Two halves make up the nut that drives a drill chuck's three jaws, and this is one of them, at 8,000 a year. Measured from the spindle seat, the nut turns in a body groove from 25.5 to 33.5 with a 24 mm floor, between a 32.9 mm nose and a 40.85 mm flange. A ring with a 37.00 mm bore surrounds it and brings 25 N m. The jaws lean outward to the rear at 15 degrees, 120 degrees apart. Their teeth have a 2.4 mm pitch along that slope, rear faces square to the axis and front faces at 45 degrees; at height 33.4 the roots lie 12.65 mm from the axis and the crests 13.60. The thread is right-hand, and one turn must move the jaws one pitch. The nut pushes them forward with 6 kN in all, 7 with the drill's feed, and bears on the groove's rear wall, in grease.

No whole ring passes the nose or the flange, yet the thread must run unbroken across the joints. So I turn one ring of 42CrMo4, mill the thread, harden and grind it, and only then crack it in two. The broken faces fit each other and no metal is lost, which keeps the press fit.

That fit alone carries the 25 N m: the rim is 37.07 mm for a 37.00 bore, with a 15 degree lead-in at the front. The length of 7.8 mm leaves 0.2 mm of end play in the groove.

The bore is a 15 degree cone, 25.6 mm at its small end, so it clears the jaws' roots by 0.15 mm. The groove is 0.95 deep with a square pushing flank and a 0.15 mm root radius. A 1 mm chamfer at the rear removes the thread's thin end. Notches 1 mm deep in the rim and across the thrust face start the cracks and sink their edges, which would otherwise scrape.

The part in FreeCAD (millimetres):

```python
"""Nut half A. Half n of the nut: the first lies on +x, the second on -x."""

import FreeCAD as App
import Part
from FreeCAD import Vector
from math import atan, cos, degrees, pi, radians, tan

NUT_PRESS = 0.07  # nut in gear ring, which carries the key's torque
JAW_PLAY = 0.05
END_PLAY = 0.2  # nut in its groove
LEAD_IN = 0.8  # length of the 15 degree chamfers of the press fits
BODY_L = 61.6
GROOVE_Z = 25.5
GROOVE_W = 8
JAW_BORE = 9.9  # for jaws that are finished from ground 10 mm rod
JAW_D = JAW_BORE - JAW_PLAY
SLANT = 15
TAPER = tan(radians(SLANT))
NUT_D = 37
NUT_Z0, NUT_Z1 = GROOVE_Z + END_PLAY / 2, GROOVE_Z + GROOVE_W - END_PLAY / 2
NUT_BORE = 25.6  # at the small end
NUT_MOUTH = 1  # 45 degree chamfer that takes off the thread's thin end
NOTCH, NOTCH_D = 1, 4  # a vee across the thrust face and a round in the rim, so that the cracks' edges don't scrape
JAW_PITCH = 2.4  # along the rod
PITCH = JAW_PITCH * cos(radians(SLANT))
THREAD_DEPTH, THREAD_ROOT, ROOT_ROUND = 0.95, 0.4, 0.15  # on nut and jaws alike
ROOT_PLAY = 0.15
BACKLASH = THREAD_DEPTH + 2 * THREAD_ROOT + ROOT_PLAY - PITCH * (1 - TAPER)
NUT_TURNS = round(GROOVE_W / PITCH) + 2  # turns of thread, with the run-out at both faces
TOOTH_H = THREAD_DEPTH + PITCH * TAPER  # from a root to the crest behind it
LEAD_ANGLE = degrees(atan(PITCH / (pi * (NUT_BORE + GROOVE_W * TAPER + THREAD_DEPTH))))
TURNS = 10  # of the sleeve, from shut to 13 open
SHOULDER_Z = NUT_Z1 + TURNS * PITCH + JAW_D / 2 * tan(radians(LEAD_ANGLE))  # all three shoulders stop on the nut

ORIGIN, X, Z = Vector(0, 0, 0), Vector(1, 0, 0), Vector(0, 0, 1)


def nut_r(z):
    """Radius of the nut's conical bore at z."""
    return NUT_BORE / 2 + (NUT_Z1 - z) * TAPER


def thread_z(angle):
    """Height of the nut's square flank at that angle, on the last turn behind the nut."""
    return NUT_Z0 - (NUT_Z0 - SHOULDER_Z + BACKLASH / 2 - PITCH * angle / 360) % PITCH


def polygon(*points):
    """Face in the XZ plane with these corners."""
    corners = [Vector(x, 0, z) for x, z in points]
    return Part.Face(Part.makePolygon(corners + corners[:1]))


n = 0

r, start, mouth = (NUT_D + NUT_PRESS) / 2, 180 * n - 90, NUT_Z0 + NUT_MOUTH / (1 - TAPER)
profile = polygon((nut_r(NUT_Z0) + NUT_MOUTH, NUT_Z0), (r, NUT_Z0), (r, NUT_Z1 - LEAD_IN), (r - LEAD_IN * TAPER, NUT_Z1),
                  (nut_r(NUT_Z1), NUT_Z1), (nut_r(mouth), mouth))
half = profile.revolve(ORIGIN, Z, 180)
half.rotate(ORIGIN, Z, start)

# The groove, turn by turn, running a little past both cracks
past, flank = 20, TOOTH_H + ROOT_PLAY
rise = PITCH * (180 + 2 * past) / 360
for turn in range(NUT_TURNS):
    # The helix starts at its narrow upper end and widens on the way down
    z = thread_z(start - past) + turn * PITCH + rise
    path = Part.makeHelix(PITCH, rise, nut_r(z), SLANT, False, True)
    path.rotate(ORIGIN, X, 180)
    path.translate(Vector(0, 0, z))
    root = nut_r(z) + THREAD_DEPTH
    a = Vector(root - flank, 0, z)
    b = Vector(root - ROOT_ROUND, 0, z)
    c = Vector(root, 0, z + ROOT_ROUND)
    d = Vector(root, 0, z + THREAD_ROOT)
    e = Vector(root - flank, 0, z + THREAD_ROOT + flank)
    middle = Vector(root - ROOT_ROUND * (1 - cos(pi / 4)), 0, z + ROOT_ROUND * (1 - cos(pi / 4)))
    section = Part.Wire([
        Part.makeLine(a, b),
        Part.Arc(b, middle, c).toShape(),
        Part.makeLine(c, d),
        Part.makeLine(d, e),
        Part.makeLine(e, a),
    ])
    groove = path.makePipeShell([section], True, True)
    groove.rotate(ORIGIN, Z, start + 180 + past)
    half = half.cut(groove)

# Notches
for angle in (start, start + 180):
    notch = Part.makeCylinder(NOTCH_D / 2, 2 * BODY_L, Vector(r - NOTCH + NOTCH_D / 2, 0, -BODY_L))
    notch.rotate(ORIGIN, Z, angle)
    half = half.cut(notch)
vee = polygon((NOTCH, NUT_Z0), (0, NUT_Z0 + NOTCH), (-NOTCH, NUT_Z0), (0, NUT_Z0 - NOTCH))
vee.translate(Vector(0, -NUT_D, 0))
half = half.cut(vee.extrude(Vector(0, 2 * NUT_D, 0)))

result = half.removeSplitter()
Part.show(result)
```
